In a toy sewing machine, a link pushes and pulls a rocking lever through this stud, with up to 60 N at mid-stroke when the cloth jams. The stud stands on the lever's end tab, 2 mm steel with a 3.1 mm hole, 39.2 mm from the lever's pivot, and points away from it; the link's plastic eye has a 5 mm bore, is 5 mm thick, and its middle lies 4.3 mm from the tab's face when the lever is level. The lever rocks 9.4° either way while the link swings 10° about the bore's axis, so the joint must turn, tilt and slide with hardly any play; 50,000 a year.

A ball can turn, tilt and slide in a plain bore without binding. It is 4.94 mm across, which leaves 0.06 mm of play. Its centre stands 4.6 mm from the tab: as the lever rocks, the ball draws back 0.6 mm, so it works 0.3 mm either side of the eye's middle.

The neck is 3.2 mm thick. At full tilt it still clears the mouth of the eye by about 0.5 mm. The ball's end is cut flat 1.7 mm past its centre.

A 5 mm collar seats on the tab, and the tail is riveted over behind it. This needs soft steel, C10C. The stud is turned, since the neck behind the ball is an undercut for a heading die, and then zinc plated.

At the tab's face, 60 N bends the tail with 60 × 4.6 = 276 N·mm. On 3.1 mm that is 94 MPa, without counting the collar's support. Nearer the stroke's ends a jam loads it more.

CAD program (CadQuery, mm):

```python
"""Ball stud."""

import cadquery as cq

BRACKET_T = 2
LINK_BORES = (4, 5)
PLAY = 0.06
SMALL_STUD = (3, LINK_BORES[0] - PLAY, 6)
BALL_D, BALL_Z, BALL_END, BALL_NECK_D, BALL_COLLAR = LINK_BORES[1] - PLAY, 4.6, 6.3, 3.2, (5, 0.8)


def set_tail(d):
    """The tail below z = 0, the tab's face, drawn as riveted over; it is turned straight, d thick and 3.9 long."""
    r, end = (d + 0.1) / 2, -BRACKET_T - 0.9
    return (
        cq.Workplane("XZ")
        .moveTo(0, end)
        .lineTo(r + 0.1, end)
        .tangentArcPoint((r + 0.6, end + 0.5), relative=False)
        .lineTo(r + 0.6, -BRACKET_T)
        .lineTo(r, -BRACKET_T)
        .lineTo(r, 0)
    )


BALL_NECK_Z = 1.9
tail = set_tail(SMALL_STUD[0])

collar, neck = BALL_COLLAR[0] / 2, BALL_NECK_D / 2
part = (
    tail.lineTo(collar, 0)
    .lineTo(collar, BALL_COLLAR[1])
    .lineTo(neck, BALL_NECK_Z)
    .lineTo(neck, BALL_Z)
    .lineTo(0, BALL_Z)
    .close()
    .revolve(360, (0, 0, 0), (0, 1, 0))
)
ball = cq.Workplane("XY", origin=(0, 0, BALL_Z)).sphere(BALL_D / 2)
above_end = cq.Workplane("XY", origin=(0, 0, BALL_END)).circle(BALL_D).extrude(BALL_D)

result = part.union(ball).cut(above_end)
```
